Between a rack screw's steel foot and the painted ear of an equipment unit lies this part, which must keep the steel from turning on the paint. The foot is flat from 5.1 to 10.7 mm diameter; the ear has a round-ended slot up to 7.1 mm high and 10.3 mm long, centred on the screw. The screw's 10-32 thread, with crests of 4.65 to 4.80 mm and a pitch of 0.794 mm, runs right up to the foot. The part goes on over the chamfered tip, 3.8 mm across, and must then stay on the thread whenever the screw is out, through 20 refits. Up to 2 mm of the thread's length may be given to it, and the next screw can be 12.7 mm away. Clamp force is 1,340 to 2,230 N normally and 2,800 N at worst, in dry rooms at 5 to 50 °C. Yearly need: 2,000,000, at very low cost.

Paint calls for something softer than steel, and the thread calls for something that can spring over its crests. PA6 does both, and a flat ring moulds without slides. Both faces are alike, so it can be fed either way up.

Three tabs, 2.2 mm wide, reach in to a 4.5 mm circle, 0.15 to 0.30 mm under the crests. A plain hole of that size would have to stretch nearly 7% to pass the largest crest; tabs can give, and the notches between them, out to 6 mm diameter, clear the thread. At 0.8 mm thick the part spans one pitch, so every tab always lies on a crest.

The 11.2 mm outside covers the steel foot and leaves 1.5 mm to the next washer. Over the largest slot only 28 mm² is backed by the ear: 48 to 80 MPa in normal use, and 100 MPa at worst. PA6 that has taken up moisture from room air yields at about 45 MPa, and at less when warm, so even normal tightening will mark it, and hard tightening will squeeze it thinner. Before the mould is made, samples cut from 0.8 mm PA6 sheet, and left in room air until their weight settles, must be tightened 20 times to 2,800 N over the largest slot at 50 °C, to see that no steel reaches the paint.

The model, in CadQuery:

```python
"""Washer."""

import cadquery as cq

WASHER_D = 11.2
WASHER_T = 0.8  # one pitch, so that each tab always lies on a crest
NOTCH_D = 6
GRIP_D = 4.5  # free size, 0.15 to 0.3 under the crests
TABS = 3
TAB_W = 2.2
TAB_R = 0.15

# seam turned to lie between two tabs
grip = (
    cq.Workplane("XY")
    .circle(GRIP_D / 2)
    .extrude(WASHER_T)
    .rotate((0, 0, 0), (0, 0, 1), 180)
)

washer = (
    cq.Workplane("XY")
    .circle(WASHER_D / 2)
    .circle(NOTCH_D / 2)
    .extrude(WASHER_T)
    .polarArray(NOTCH_D / 2, 0, 360, TABS)
    .rect(NOTCH_D / 2, TAB_W)
    .extrude(WASHER_T)
    .cut(grip)
)

# corners at the tips and roots of the tabs
washer = (
    washer.edges("|Z")
    .edges(cq.selectors.BoxSelector((-4, -4, 0), (4, 4, WASHER_T)))
    .fillet(TAB_R)
)

result = washer
```
